One finger works this button, which slides in the front of a handle that slopes 25.5° down outboard. The motors start only when the buttons of both handles are held together for a second. Datum: handle's centre line, y aft.

The opening is 21.5 mm wide and 18.5 high. Its sides are upright, while its top and bottom follow the slope. Its frame begins at y -22, and the guide ends at y -9, where the button must stop when released. It travels 3 mm aft, to a flat sensor cup at y -4.2.

It carries a disc magnet, 6 x 3 mm, on the axis, with its rear face 3.4 mm from the cup at rest. A spring, 11 mm outside and 9.4 inside, presses on it from the cup with 4.3 to 6.3 N. The spring is 22.6 mm long at rest.

The finger must find the button by touch, under water and perhaps in a glove. Sand gets in. We make 12,000 a year.

Length decides this part: the spring needs 22.6 mm from the cup, so its seat lies at y -26.8. With a 1.7 mm front wall the face comes to y -28.5, which stands 6.5 mm out of the frame and is still 3.5 mm proud when pressed. A slight crease along the face tells the finger where it is.

I mould it in ABS as a hollow button, open at the back, with 1.7 mm walls. It is 21 x 18 mm at the back, which leaves 0.25 mm all round there, and 0.4 mm at the frame's mouth. Fine sand washes through; a coarser grain can wedge and hold the button in, so its return must still be tried with beach sand.

Two ears at the rear edge, 9 mm wide and 1.2 high, catch behind the guide as the front stop.

A tube in the middle, 8.6 mm across at its end, fits inside the spring and guides it. After 3 mm its end and the button's sloping rear edges meet the cup. The magnet is glued into that end, sunk 0.4 mm, so it never strikes the cup. All of it draws along y without slides.

The model, in build123d:

```python
"""Left trigger."""

import math
from functools import cache
from build123d import *

DRAFT, RIB_DRAFT = 1.0, 0.6
HANDLE_DROOP = 25.5
TRIGGER_W = 21
TRIGGER_H = 18
TRIGGER_R = 3
TRIGGER_FACE_Y = -28.5
TRIGGER_EDGE_R, TRIGGER_CREASE = 0.6, 0.5  # its face falls by so much to either side of a crease along the handle
TRIGGER_WALL = 1.7
GUIDE_END_Y, STOP_T, STOP_H, STOP_W = -9, 1.8, 1.2, 9  # the trigger's stops
MAGNET_D, MAGNET_H, MAGNET_SINK, MAGNET_TUBE_D = 6, 3, 0.4, 8.6


def tan(angle):
    return math.tan(math.radians(angle))


def polar(r, angle):
    return r * math.cos(math.radians(angle)), r * math.sin(math.radians(angle))


def peg(x, y, z, to, d, draft=RIB_DRAFT):
    """An upright boss or hole, d across at z, that widens by the draft on its way to the other height."""
    base = Plane((x, y, z), x_dir=(1, 0, 0), z_dir=(0, 0, math.copysign(1, to - z)))
    if not draft:
        return Solid.make_cylinder(d / 2, abs(to - z), base)
    return Solid.make_cone(d / 2, d / 2 + abs(to - z) * tan(draft), abs(to - z), base)


def rod(x, z, y, to, d, draft=0.0):
    """A peg that lies along y."""
    return peg(x, -z, y, to, d, draft).rotate(Axis.X, -90)


def handle_z(x):
    return -x * tan(HANDLE_DROOP)


def trigger_prism(more, y0, y1, taper=0.0, x=0.0):
    """The trigger's outline, whose sides stand upright on the sloping handle, from y0 to y1."""
    ends = []
    for y, extra in ((y0, more), (y1, more + abs(y1 - y0) * tan(taper))):
        w, h = TRIGGER_W / 2 + extra, TRIGGER_H / 2 + extra / polar(1, HANDLE_DROOP)[0]
        lean = h * tan(DRAFT)
        corners = [(w - lean, h), (lean - w, h), (-w, 0), (lean - w, -h), (w - lean, -h), (w, 0)]
        outline = Wire.make_polygon([(x + u, y, handle_z(x + u) + v) for u, v in corners])
        round_ones = [v for v in outline.vertices() if abs(v.Z - handle_z(v.X)) > 1]
        ends.append(Face(outline).fillet_2d(max(TRIGGER_R + extra, 0.8), round_ones).outer_wire())
    return Solid.make_loft(ends, ruled=True)


@cache
def make_left_trigger():
    """A hollow button; its ears stop it against the guide, and its tube carries the magnet inside the spring."""
    end, floor = GUIDE_END_Y + STOP_T, TRIGGER_FACE_Y + TRIGGER_WALL
    with BuildPart() as trigger:
        add(trigger_prism(0, end, TRIGGER_FACE_Y, -RIB_DRAFT))
        with BuildSketch(Plane((0, 0, 0), x_dir=(0, 1, 0), z_dir=(1, 0, -tan(HANDLE_DROOP)))):
            crease = [(TRIGGER_FACE_Y + 2 * TRIGGER_CREASE * abs(step), step * TRIGGER_H) for step in (-1, 0, 1)]
            Polygon(*crease, (TRIGGER_FACE_Y - 1, TRIGGER_H), (TRIGGER_FACE_Y - 1, -TRIGGER_H), align=None)
        extrude(amount=TRIGGER_W, both=True, mode=Mode.SUBTRACT)
        facets = trigger.faces().filter_by(lambda face: face.normal_at().Y < -0.9)
        fillet([edge for edge in facets.edges() if edge.center().Y > TRIGGER_FACE_Y + 0.01], TRIGGER_EDGE_R)
        with BuildSketch(Plane.XZ.offset(-end)):
            w, h = STOP_W / 2, TRIGGER_H / 2 + STOP_H
            Polygon(*[(u, handle_z(u) + v) for u, v in ((w, h), (-w, h), (-w, -h), (w, -h))], align=None)
        extrude(amount=STOP_T)
        add(trigger_prism(-TRIGGER_WALL, end + 1, floor, -RIB_DRAFT), mode=Mode.SUBTRACT)
        add(rod(0, 0, end, floor - 0.5, MAGNET_TUBE_D, RIB_DRAFT))
        add([rod(0, 0, end + 1, end - MAGNET_SINK - MAGNET_H, MAGNET_D + 0.2), rod(0, 0, floor, end, MAGNET_D - 1.2, RIB_DRAFT)], mode=Mode.SUBTRACT)
    return trigger.part


result = make_left_trigger()
```
